Job: the soft contact between a sprung plastic jaw and the edge of a phone. There are four per holder, 400,000 a year.

Each goes into a pocket in the jaw's finger, 11 mm long (across the phone's thickness), 4.8 mm wide and 5 mm deep. A hook on the finger begins 7.2 mm in front of the pocket's centre; stay clear of it. With the jaws shut, the front of the bar between them lies 6.6 mm behind that centre; stay clear of that too.

Phones and cases are up to 13 mm thick, with flat or rounded edges. A thin one should settle at the pocket's centre line and not slide to one side. Each pad is pressed with 3 to 12 N, for hours, and must not mark or stain a phone. People will pull phones out past it every day, so it must stay in its pocket, yet we would like to fit it without adhesive.

Silicone does not stain, keeps its spring under hours of pressure and grips at low force, so the pad is moulded in it.

The face is 12.6 x 7 mm, and its front end stops 0.9 mm short of the hook, its back end 0.3 mm short of the bar. It is a shallow V: 1 mm thick in the middle and 1.8 mm at its rounded ends, a slope of 8 degrees each way. Under the jaw's pressure the slopes lean a thin phone toward the centre line, but only with tan 8° = 0.14 of the pressing force, while silicone grips with 0.5 of it or more. So a thin phone stays where it was first laid and does not settle at the centre line by itself: the holder's instructions must say to lay it in the middle before the jaws are let go. A thick one simply bears on both slopes.

No pad for these jaws makes a thin phone settle. The slopes would have to be steeper than 27 degrees (tan 27° = 0.51), which makes the ends 3.9 mm thick. The finger's hook is 3.4 mm high and would no longer reach over a thick phone. A face slippery enough for 8 degrees would not grip. The lead engineer has to choose: accept that a thin phone is laid in the middle by hand, or have the jaws drawn with a higher hook for a steeper V.

A plug on the back, 11.4 x 5.2 mm, is 0.4 mm larger each way than the pocket and holds by its squeeze, without adhesive. It is 2.2 mm high. Its taper takes only 0.05 mm off the tip, which alone would leave it 0.35 mm larger each way than the pocket and hard to start. So the tip has a chamfer of 0.4 mm all round, which makes it 0.45 mm smaller each way than the pocket's mouth; the other 1.8 mm of the plug's height holds. The face overlaps the pocket's rim all round, so the jaw's push goes through the face and not into the plug. The four corners are rounded by 0.8 mm as seen from the phone. That alone would leave the edges of the face itself sharp, which a phone pulled past must cross, so they are rounded too, by 0.5 mm, and it does not catch them.

The model, in CadQuery:

```python
"""Pad. Along z from the jaw's face; its plug presses into the finger."""

import math
import cadquery as cq

FINE_DRAFT = 0.7  # degrees, on the plug's sides
SOFT_GRIP = 0.4
PAD_POCKET = (11, 4.8)
PAD_T = 1
PAD_VEE = 8
PAD_SIZE = (12.6, 7)
PAD_PLUG = 2.2
PAD_ROUND = 0.5  # on the edges that a phone crosses
LEAD_IN = 0.4  # chamfer that starts the plug in its pocket


def tan(degrees):
    return math.tan(math.radians(degrees))


def blade(length, width, start, end, draft=FINE_DRAFT):
    """A rectangular block on z that narrows from start to end."""
    return (
        cq.Workplane("XY", origin=(0, 0, start))
        .rect(length, width)
        .extrude(end - start, taper=draft)
    )


half = PAD_SIZE[0] / 2
edge = PAD_T + half * tan(PAD_VEE)
pad = (
    cq.Workplane("XZ")
    .polyline([(0, 0), (0, -PAD_T), (half, -edge), (half, 0)])
    .close()
    .extrude(PAD_SIZE[1] / 2, both=True)
    .edges("|Z and >X")
    .fillet(0.8)
    .edges()
    .filter(lambda e: e.Center().z < -PAD_T - 0.1)
    .fillet(PAD_ROUND)  # all round the face, but not along the V's middle
    .mirror("YZ", union=True)  # the other half of the V
    .union(blade(*[size + SOFT_GRIP for size in PAD_POCKET], 0, PAD_PLUG))
    .faces(">Z")
    .edges()
    .chamfer(LEAD_IN)
)

result = pad
```
